- Job: carry the light of a status lamp up to the top surface of a household cleaning robot, so that it shows as a round dot.
- Datum: the top face of a flat cover plate, 2 mm thick, with a 5.1 mm hole for the dot.
- Under the plate, on the same axis, a second panel has an 8 mm hole from 2 to 4 mm below the datum.
- A circuit board lies 10 mm below the datum, with a flat LED on the axis. Nothing may press on it.
- The dot must be flush, and a fingertip must not be able to push the guide through.
- The guide goes in from below, before the plate is fitted.
- Dust and damp cloths pass over it.
- 50,000 a year.

The dot has to pass light and survive wiping, so the guide is moulded in polycarbonate. Its 5 mm head fills the 5.1 mm hole and is 2 mm high, the plate's thickness, so it ends flush.

Below the head a 7 mm flange, 1.2 mm thick, bears against the underside of the plate. It sets the height, gives adhesive a face to hold, and passes the 8 mm hole with 0.5 mm all round. The bond at this flange resists a finger's push.

A stem reaches down to 8 mm below the datum, which leaves 2 mm over the board for the LED. It tapers from 3.6 to 3.2 mm, so that it draws from the mould. Parting line and gate lie on the flange, where the plate hides them.

CAD program (build123d, mm):

```python
"""Light guide. The plate's top face, the datum, is at z = 78, and z points up."""

from build123d import *

THIN = 2.0
HEIGHT = 78
SKIN_Z = HEIGHT - THIN
LIGHT_D = 5


def poly(points, r=0, grow=0):
    """A point's third number rounds that corner."""
    with BuildSketch(mode=Mode.PRIVATE) as s:
        Polygon(*[point[:2] for point in points], align=None)
        for x, y, corner in [point for point in points if len(point) > 2]:
            fillet(s.vertices().sort_by_distance((x, y, 0))[0], corner)
        if grow:
            offset(amount=grow, kind=Kind.INTERSECTION)
        if r:
            fillet(s.vertices(), r)
    return s.sketch


def revolved(points, start=0, arc=360):
    """The profile (r, z) turned about z."""
    plane = Plane.XZ.rotated((0, 0, start))
    return revolve(plane * poly(points), Axis.Z, arc, mode=Mode.PRIVATE)


def ring(points, start=0, arc=360, mode=Mode.ADD, at=(0, 0)):
    add(Pos(*at) * revolved(points, start, arc), mode=mode)


r = LIGHT_D / 2
with BuildPart() as guide:
    ring([(0, HEIGHT), (r, HEIGHT), (r, SKIN_Z), (r + 1, SKIN_Z), (r + 1, SKIN_Z - 1.2), (1.8, SKIN_Z - 1.2), (1.6, 70), (0, 70)])

result = guide.part
```
